When a motor's holding brake is applied, three springs press its friction disc against this part with 135 N. It must stay flat: the brake's working gap is only 0.12 mm.

Datum is the face that the disc touches, over a ring from 33 to 39.9 mm across. The disc also has a boss, 24 mm across, that reaches forward through the part and turns with the shaft. Three spacers, 4.5 mm across, stand on the datum face at 30, 150 and 270 degrees, 22.5 mm from the axis, and M2.5 screws run through them into the brake's body.

The housing's bore is 50.6 mm. Screw heads of a bearing clamp begin 4 mm in front of the datum. The disc's friction puts up to 1.1 N m into the part, at around 90 C. Needed: 20,000 a year.

A flat steel ring is enough, stamped from DC01 and then ground on both faces, since any error in flatness comes out of the 0.12 mm gap. It is zinc-plated against rust.

It is 49.6 mm across, 0.5 mm clear of the housing all round, and its 26 mm bore leaves the turning boss 1 mm a side. A thickness of 2.3 mm keeps it stiff. Taken as a beam, one 40 mm arc between screws carries 45 N: 45 x 40 / 12 = 150 N mm, or 19 MPa at the screw hole, and it bends by about 0.003 mm.

The three 2.7 mm holes lie on the spacers' circle. Only 0.95 mm of metal remains outside them, which a punch would bulge, so they are drilled in a jig. The spacers clamp the ring around each hole, and friction there carries the torque.

The model, in CadQuery:

```python
"""Fixed plate. z = 0 is its front face; the disc touches the other one, at z = 2.3."""

import cadquery as cq

CLEARANCE = {2: 2.2, 2.5: 2.7, 3: 3.4, 4: 4.5}
PLATE_D = 49.6
PLATE_BORE = 26
PLATE_T = 2.3
SPACER_R = 22.5
SPACER_ANGLE = 30

result = (
    cq.Workplane("XY")
    .circle(PLATE_D / 2)
    .circle(PLATE_BORE / 2)
    .extrude(PLATE_T)
    .faces(">Z")
    .workplane(origin=(0, 0, PLATE_T))
    .polarArray(SPACER_R, SPACER_ANGLE, 360, 3)
    .hole(CLEARANCE[2.5])
)
```
